- 800 a year, for the folding arms of a spraying drone. This is the half that swings out with the motor.
- Datum: x outward along the arm, z up, y toward the pivot.
- Pivot at x = 0, y = 25, vertical, in two bushes 7 mm outside with 1 mm flanges. The fixed half's fork is 16 mm high.
- The fixed half fills the side y < 0 up to x = 38.
- A carbon tube, 35 mm outside and 32 mm inside, starts at x = 52. It must not turn, or the motor leans.
- A locking sleeve with an M40 × 1.5 thread between x = 40.5 and 51.5 seats on a 1:10 taper, 44 mm across at x = 8. To unlock, it slides outward onto the tube.
- An 18 mm plug on its leads passes through.
- Load: 150 N upward at x = 375. Wet.

Taper, thread and tube seat must run true to each other, so one turning in aluminium 6061-T6 makes all three. Milling then leaves the ear and the half round.

The ear is 14 mm high. With two 1 mm flanges it fills the 16 mm fork. Its nose is rounded to 6 mm about the pivot so that it can swing. The half round starts 0.2 mm clear of the fixed half.

A 3 mm relief separates taper and thread. Nothing beyond it is larger than the 40 mm thread, so the sleeve can slide off outward.

A 31.8 mm spigot enters the tube by 38 mm and is bonded. A 3 mm pin hole on top, at x = 54.5, clocks the tube. This is the weakest section: 150 N × 320 mm = 48 N m gives about 35 MPa.

The 27 mm bore passes the plug. It flares to 31 mm at the fold, where the leads bend.

The model, in FreeCAD:

```python
"""Hinge tip."""

import math

import FreeCAD as App
import Part
from FreeCAD import Vector

TUBE_PLAY = 0.2
FOLD_Y = 25
EAR_R = 6
EAR_IN = 7
FOLD_BUSH_D = 7
HINGE_BLANK_D, BUTT_GAP, EAR_STEP_Y, EAR_STEP_R = 69, 0.2, 16, 3
COLLAR_D, COLLAR_END = 46, 8
CONE_D, CONE_SLOPE, TONGUE_END, RING_START = 44, 0.1, 38, 38.3  # a self-locking 1:10 taper over both half rings
LOCK_D = 40
LOCK_START = 41
LOCK_END = 52
RELIEF_D = 37.6
TIP_BORE = 27
TIP_FLARE = 4
SPIGOT_END = 90
TUBE_PIN_X = LOCK_END + 2.5
TUBE_PIN_D = 3
TUBE_BORE = 32


def half_section(points):
    """Half of a round piece's section, from (diameter, place along the axis) pairs."""
    corners = [Vector(s, -d / 2, 0) for d, s in points]
    return Part.Face(Part.makePolygon(corners + corners[:1]))


SPIGOT_D = TUBE_BORE - TUBE_PLAY


def on_cone(x):
    return CONE_D - CONE_SLOPE * (x - COLLAR_END), x


HINGE_TIP_PROFILE = [(TIP_BORE + TIP_FLARE, -EAR_R), (HINGE_BLANK_D, -EAR_R), (HINGE_BLANK_D, COLLAR_END), on_cone(COLLAR_END), on_cone(TONGUE_END),
                     (RELIEF_D, TONGUE_END), (RELIEF_D, LOCK_START), (LOCK_D, LOCK_START), (LOCK_D, LOCK_END - 1), (LOCK_D - 2, LOCK_END), (SPIGOT_D, LOCK_END),
                     (SPIGOT_D, SPIGOT_END - 0.5), (SPIGOT_D - 1, SPIGOT_END), (TIP_BORE + 1, SPIGOT_END), (TIP_BORE, SPIGOT_END - 0.5), (TIP_BORE, TIP_FLARE), (TIP_BORE + TIP_FLARE, 0)]


def hinge_tip_outline():
    """The collar of the moving half, cut back beside its ear to clear the ears of the fixed half."""
    def at(y, z):
        return Vector(-EAR_R, y, z)

    step_z = math.sqrt((COLLAR_D / 2) ** 2 - EAR_STEP_Y ** 2)
    fillet_y, fillet_z = EAR_STEP_Y + EAR_STEP_R, EAR_IN + EAR_STEP_R
    mid = EAR_STEP_R * math.sqrt(0.5)
    ear_top = FOLD_Y + EAR_R
    curves = [
        Part.Arc(at(EAR_STEP_Y, step_z), at(-COLLAR_D / 2, 0), at(EAR_STEP_Y, -step_z)),
        Part.LineSegment(at(EAR_STEP_Y, -step_z), at(EAR_STEP_Y, -fillet_z)),
        Part.Arc(at(EAR_STEP_Y, -fillet_z), at(fillet_y - mid, -fillet_z + mid), at(fillet_y, -EAR_IN)),
        Part.LineSegment(at(fillet_y, -EAR_IN), at(ear_top, -EAR_IN)),
        Part.LineSegment(at(ear_top, -EAR_IN), at(ear_top, EAR_IN)),
        Part.LineSegment(at(ear_top, EAR_IN), at(fillet_y, EAR_IN)),
        Part.Arc(at(fillet_y, EAR_IN), at(fillet_y - mid, fillet_z - mid), at(EAR_STEP_Y, fillet_z)),
        Part.LineSegment(at(EAR_STEP_Y, fillet_z), at(EAR_STEP_Y, step_z)),
    ]
    return Part.Face(Part.Wire([c.toShape() for c in curves]))


tip = half_section(HINGE_TIP_PROFILE).revolve(Vector(0, 0, 0), Vector(1, 0, 0), 360)

around = Part.makeCylinder(HINGE_BLANK_D, EAR_R + COLLAR_END, Vector(-EAR_R, 0, 0), Vector(1, 0, 0))
around = around.cut(hinge_tip_outline().extrude(Vector(EAR_R + COLLAR_END, 0, 0)))
tip = tip.cut(around)

# the open half and the butt face, with the round of the ear left standing
ear_low = Vector(0, FOLD_Y - EAR_R, -COLLAR_D)
ear_high = Vector(0, FOLD_Y + EAR_R, -COLLAR_D)
sides = Part.makePolygon([
    ear_high,
    Vector(0, COLLAR_D, -COLLAR_D),
    Vector(-2 * EAR_R, COLLAR_D, -COLLAR_D),
    Vector(-2 * EAR_R, -COLLAR_D, -COLLAR_D),
    Vector(RING_START, -COLLAR_D, -COLLAR_D),
    Vector(RING_START, 0, -COLLAR_D),
    Vector(BUTT_GAP, 0, -COLLAR_D),
    Vector(BUTT_GAP, FOLD_Y - EAR_R, -COLLAR_D),
    ear_low,
])
ear_round = Part.Arc(ear_low, Vector(-EAR_R, FOLD_Y, -COLLAR_D), ear_high).toShape()
opening = Part.Face(Part.Wire(sides.Edges + [ear_round]))
tip = tip.cut(opening.extrude(Vector(0, 0, 2 * COLLAR_D)))

tip = tip.cut(Part.makeCylinder(FOLD_BUSH_D / 2, 2 * COLLAR_D, Vector(0, FOLD_Y, -COLLAR_D)))
tip = tip.cut(Part.makeCylinder(TUBE_PIN_D / 2, SPIGOT_D / 2 + 1, Vector(TUBE_PIN_X, 0, 0)))

result = tip.removeSplitter()
Part.show(result)
```
